The fixed half of a drone's motor carries the stator and both bearings. Datum: rotor axis, z = 0 at the mounting face.

Below is a pod with a seat 67 mm across, a 15.97 mm pilot 2 mm high and four M4 screws on a 32 mm circle, which enter by 5.6 mm. Four gutters in the seat, 3 mm wide and 0.8 mm deep, lead rain outward along ±x and ±y from 28 mm radius to the edge. The bearings are 8 x 16 x 5 mm; their lower faces are at z = 3 and 26.5, with a spacer between the outer rings. The stator has a 22.04 mm bore, is 61.2 mm across and occupies z = 17.5 to 31.5; its coils hang 2.5 mm lower. The spinning magnet ring, 68 mm across, begins at z = 18.3. Three leads go down at x = -26.5.

The rotor pulls up with 60 N through the outer rings, and the stator reacts 1.8 N m. Cooling air must enter here and rain must drain. 2,000 a year.

Both bearings and the stator must share one axis, so this is a turned piece of 6061-T6 with a central tower. The bore is 16.02 mm below, where it also fits the pod's pilot, and 15.99 mm at the upper bearing. That bearing slides up freely and is pressed only into its own seat; the lower one is bonded. A lip of 14 mm bore above it takes the 60 N.

The stator is bonded to the 22 mm tower and rests on a 26 mm shoulder. On that joint 1.8 N m is only about 0.2 MPa of shear.

The floor is 6 mm thick out to 40 mm diameter, for the M4 threads, and 2 mm beyond, to save mass. The rim ends at 17.5 mm, 0.8 below the magnets. Air enters mainly through 36 slots of 1.5 x 7 mm in it, together about 380 mm². They are open at the top, so a cutter reaches them easily. Three 3 mm holes drain the floor, and the leads have an 11 mm hole.

The model, in CadQuery:

```python
"""Motor base."""

import math
import cadquery as cq

POD_D = 68
PHASE_HOLE_X = -26.5
DRAIN_D = 3
DRAIN_R = 30.5
MOTOR_PCD, MOTOR_RIM_H, MOTOR_RIM_ID, MOTOR_FLOOR = 32, 17.5, 64.6, 6
MOTOR_GROOVE = (4.5, 6, 0.7)  # from, to, depth
MOTOR_PAD_D, MOTOR_WEB, PHASE_HOLE_D = 40, 2, 11
VENT_COUNT, VENT_PITCH, VENT_W, VENT_DEPTH = 9, 5.5, 1.5, 7
PORT_Z, PORT_H, PORT_ARC, PORT_CUTTER = 12, 2, 5, 12
BEARING_OD = 16
BEARING_W = 5
BEARING_Z = (3, 26.5)
TOWER_D, TOWER_H, TOWER_FOOT_D, TOWER_LIP_D = 22, 33, 26, 14
TOWER_BORES = (BEARING_OD + 0.02, BEARING_OD - 0.01)  # the lower bearing is bonded; the upper passes its seat and is pressed into its own


def sin(degrees):
    return math.sin(math.radians(degrees))


def cos(degrees):
    return math.cos(math.radians(degrees))


def level(z):
    return cq.Workplane("XY", origin=(0, 0, z))


def polar(diameter, count, start=0):
    return [(diameter / 2 * cos(start + k * 360 / count), diameter / 2 * sin(start + k * 360 / count)) for k in range(count)]


def turned(points):
    """A solid of revolution about z through (radius, z) points."""
    return cq.Workplane("XZ").polyline(points).close().revolve(360, (0, 0), (0, 1))


def ring(outer, inner, length, z=0):
    return level(z).circle(outer / 2).circle(inner / 2).extrude(length)


MOTOR_DRAINS = polar(2 * DRAIN_R, 4, -90)[:3]  # the phase leads' hole is the fourth
PORT_PATH_R = MOTOR_RIM_ID / 2 + PORT_CUTTER / 2 - 1


def rim_slot(radius, arc):
    """A slot in a rim, as a disc cutter leaves it."""
    c, s, cutter = cos(arc / 2), sin(arc / 2), PORT_CUTTER / 2
    inner, outer = radius - cutter, radius + cutter
    tip_x, tip_y = radius * c - cutter * s, radius * s + cutter * c
    return (
        level(PORT_Z)
        .moveTo(inner * c, -inner * s)
        .threePointArc((inner, 0), (inner * c, inner * s))
        .threePointArc((tip_x, tip_y), (outer * c, outer * s))
        .threePointArc((outer, 0), (outer * c, -outer * s))
        .threePointArc((tip_x, -tip_y), (inner * c, -inner * s))
        .close()
        .extrude(PORT_H)
    )


def make_motor_base():
    r, (free, seat), lip, (low, high, deep) = POD_D / 2, [d / 2 for d in TOWER_BORES], BEARING_Z[1] + BEARING_W, MOTOR_GROOVE
    part = turned([(free + 0.3, 0), (r - 0.6, 0), (r, 0.6), (r, low), (r - deep, low), (r - deep, high), (r, high), (r, MOTOR_RIM_H), (TOWER_D / 2, MOTOR_RIM_H),
                   (TOWER_D / 2, TOWER_H - 0.5), (TOWER_D / 2 - 0.5, TOWER_H), (TOWER_LIP_D / 2, TOWER_H), (TOWER_LIP_D / 2, lip), (seat, lip), (seat, BEARING_Z[1]), (free, BEARING_Z[1] - 1), (free, 0.3)])
    part = part.cut(ring(MOTOR_RIM_ID, TOWER_FOOT_D, MOTOR_RIM_H, MOTOR_FLOOR))
    part = part.cut(ring(MOTOR_RIM_ID, MOTOR_PAD_D, MOTOR_FLOOR, MOTOR_WEB))

    vent_span = VENT_PITCH * (VENT_COUNT - 1)
    port = rim_slot(PORT_PATH_R, PORT_ARC)
    for group in range(4):
        vents = (
            level(MOTOR_RIM_H - VENT_DEPTH)
            .polarArray(r - 1, 90 * group - vent_span / 2, vent_span, VENT_COUNT)
            .rect(4, VENT_W)
            .extrude(VENT_DEPTH)
        )
        part = part.cut(vents).cut(port.rotate((0, 0, 0), (0, 0, 1), 45 + 90 * group))

    part = part.cut(level(0).pushPoints(polar(MOTOR_PCD, 4, 45)).circle(2).extrude(MOTOR_FLOOR))
    part = part.cut(level(0).center(PHASE_HOLE_X, 0).circle(PHASE_HOLE_D / 2).extrude(MOTOR_FLOOR))
    part = part.cut(level(0).pushPoints(MOTOR_DRAINS).circle(DRAIN_D / 2).extrude(MOTOR_FLOOR))
    return part


result = make_motor_base()
```
